- Protects the light on a quadcopter's arm and glows with it; four to an aircraft, 8,000 a year.
- Datum: the motor's axis and the arm's top face; distances run along the arm toward the body.
- Arm: 9.4 mm wide, 3 mm thick.
- Light board: 9.4 mm wide, from 15.5 to 48 mm, top at 2.8 mm. Its connector, up to 6 mm high, ends at 48.6 mm with the plug in.
- Three 1.3 mm motor leads lie side by side under the board and leave at both ends. Light wires leave toward the body.
- Frame plate: covers the arm from 50.7 mm on, 2 mm thick. An M2 screw from below at 54 mm stands 3.5 mm above it.
- Motor: 22.5 mm across. Propeller: sweeps out to 44.5 mm, never lower than 11.8 mm.
- The body's side crosses the arm at 51°, about 64 mm out on the front arms and 60 mm on the rear ones.
- A 30 N knock bends the arm's motor end up by over 1 mm; the cover must stay on.

The cover has to glow, take knocks and hold a screw, which suggests smoked polycarbonate, moulded with a 1.1 mm wall.

It is a gabled hood, 12.2 mm wide, so about 0.25 mm is left on each side of the arm. The ridge starts at 7.1 mm by the motor and is 10.9 mm high at the edge of the propeller's sweep, still below the blades. It climbs to about 13.7 mm at the body, where the connector and wires need height. That end is open and cut to a point, with one edge square to the body's side.

At the body a boss stands on the frame plate and holds a brass M2 insert for the screw. At the motor end a cable tie sits between two raised collars. It needs no boss in the way of the leads and gives a little when the arm bends. The end wall has a 4.8 x 2.4 mm notch for the leads.

Both ends lean 3.2°, so the two mould halves can shut against each other there and no slides are needed.

The part in build123d (millimetres):

```python
"""Arm cover."""

import math
from build123d import *

ARM_ANGLE = 51  # between an arm and the centre line
MAIN_T = 2
OUTER_STATION = 54
COVER_WALL, COVER_W, COVER_SKIRT, COVER_EAVES, COVER_CREST_W = 1.1, 12.2, -2.6, 5, 1.4
COVER_RIDGE = [(13.5, 7.1), (42, 10.4), (57.8, 13.8)]  # station, height
COVER_END, COVER_POINT = COVER_RIDGE[0][0], COVER_RIDGE[-1][0]
GABLE_FILLET, COVER_FILLET = 0.9, COVER_WALL / 2  # inside: along eaves and ridge; round the end wall and the boss
COVER_TIP, COVER_TIP_W = 58, 1.2  # the point, in plan at the foot of the skirt
SHUT_OFF = 3.2  # lean of both open ends, where cavity and core shut on each other
COLLARS, COLLAR_PROUD = [(13, 14.7), (18.2, 19.4)], 0.6  # from station to station; the end face trims the first
WIRE_NOTCH_W, WIRE_NOTCH_H = 4.8, 2.4
INSERT_D, INSERT_L, COVER_BOSS_D = 3, 4, 5  # M2 heat-set insert
ON_FLOOR = (Align.CENTER, Align.CENTER, Align.MIN)


def both_sides(half):
    """A closed outline from its half on +y; corners may carry a radius."""
    return [*half, *((p[0], -p[1], *p[2:]) for p in reversed(half) if p[1])]


def outline(corners):
    """A face through corners (x, y) or (x, y, radius)."""
    with BuildSketch(mode=Mode.PRIVATE) as sketch:
        area = sum(a[0] * b[1] - a[1] * b[0] for a, b in zip(corners, [*corners[1:], corners[0]]))
        Polygon(*[c[:2] for c in (corners if area > 0 else corners[::-1])], align=None)
        for x, y, *radius in corners:
            if radius and radius[0]:
                fillet(sketch.vertices().sort_by_distance((x, y, 0))[0], radius[0])
    return sketch.sketch


def ridge_height(station):
    (s0, z0), (s1, z1) = COVER_RIDGE[:2] if station <= COVER_RIDGE[1][0] else COVER_RIDGE[1:]
    return z0 + (z1 - z0) * (station - s0) / (s1 - s0)


def gable(station, inset=0.0, foot=COVER_SKIRT):
    """Corners (y, z) of the cover's section, set in by a wall or out by a collar."""
    half = lambda z: COVER_W / 2 - (z - COVER_SKIRT) * math.tan(math.radians(1))
    top = ridge_height(station)
    slope = math.atan2(top - COVER_EAVES, half(COVER_EAVES) - COVER_CREST_W / 2)
    eaves = COVER_EAVES - inset * math.tan(math.pi / 4 - slope / 2)
    crest = COVER_CREST_W / 2 - min(inset, 0) / 4
    top = eaves + (half(eaves) - inset - crest) * math.tan(slope)
    return [(y, z) for z, y in both_sides([(foot, half(foot) - inset), (eaves, half(eaves) - inset), (top, crest)])]


def cover_body(stations, inset=0.0, foot=COVER_SKIRT, radius=0.0):
    sections = [Plane.YZ.offset(-s) * outline([(y, z, radius * (z > foot)) for y, z in gable(s, inset, foot)]) for s in stations]
    return Solid.make_loft([section.wire() for section in sections], ruled=True)


def cover_point():
    """Plan of the cover at its foot: it ends in a point, whose edge toward midships stands square to the body."""
    wide = COVER_TIP_W / 2 + 10 / math.tan(math.radians(ARM_ANGLE))
    return both_sides([(-COVER_TIP, COVER_TIP_W / 2), (-COVER_TIP + 10, wide), (-COVER_END + 5, wide)])


def cover_end(inset=0.0):
    """The face toward the motor; with an inset, the inside of that wall."""
    return Plane((-COVER_END - inset, 0, WIRE_NOTCH_H), z_dir=(1, 0, math.tan(math.radians(SHUT_OFF))))


def cover_outside():
    with BuildPart(mode=Mode.PRIVATE) as body:
        add(cover_body([COVER_END - 0.5, COVER_RIDGE[1][0], COVER_POINT + 1]))
        add([cover_body(stations, -COLLAR_PROUD) for stations in COLLARS])
        extrude(Pos(0, 0, COVER_SKIRT) * outline(cover_point()), amount=20, taper=SHUT_OFF, mode=Mode.INTERSECT)
        split(bisect_by=cover_end(), keep=Keep.BOTTOM)
    return body.part


def cover_room():
    """The hollow of the cover, less the insert's boss and the end wall that stands on the arm."""
    lean, foot = math.tan(math.radians(1)), COVER_SKIRT - 1
    with BuildPart(mode=Mode.PRIVATE) as room:
        add(cover_body([COVER_END - 1, COVER_RIDGE[1][0], COVER_POINT + 2], COVER_WALL, foot, GABLE_FILLET))
        split(bisect_by=cover_end(COVER_WALL), keep=Keep.BOTTOM)
        fillet(room.faces().sort_by(Axis.X)[-1].edges().sort_by(Axis.Z)[1:], COVER_FILLET)
        with BuildSketch(Plane.YZ.offset(1 - COVER_END)):  # ways for the arm and the motor leads
            add(outline(gable(COVER_END, COVER_WALL, foot)))
            Rectangle(COVER_W, 20, align=(Align.CENTER, Align.MIN), mode=Mode.SUBTRACT)
            RectangleRounded(WIRE_NOTCH_W, 2 * WIRE_NOTCH_H, COVER_FILLET)
        extrude(amount=-4)
        with Locations((-OUTER_STATION, 0, MAIN_T)):
            Cone(COVER_BOSS_D / 2, COVER_BOSS_D / 2 + 12 * lean, 12, align=ON_FLOOR, mode=Mode.SUBTRACT)
        fillet([e for e in room.faces().filter_by(GeomType.CONE).edges() if min((e @ 0).Z, (e @ 1).Z) > COVER_EAVES], COVER_FILLET)
        with Locations((-OUTER_STATION, 0, MAIN_T)):
            Cylinder(INSERT_D / 2, INSERT_L + 0.5, align=ON_FLOOR)
            Cone(INSERT_D / 2 - 0.2, INSERT_D / 2 - 0.4, INSERT_L + 3, align=ON_FLOOR)
    return room.part


outside, room = cover_outside(), cover_room()
with BuildPart() as cover:
    add(outside)
    add(room, mode=Mode.SUBTRACT)

result = cover.part
```
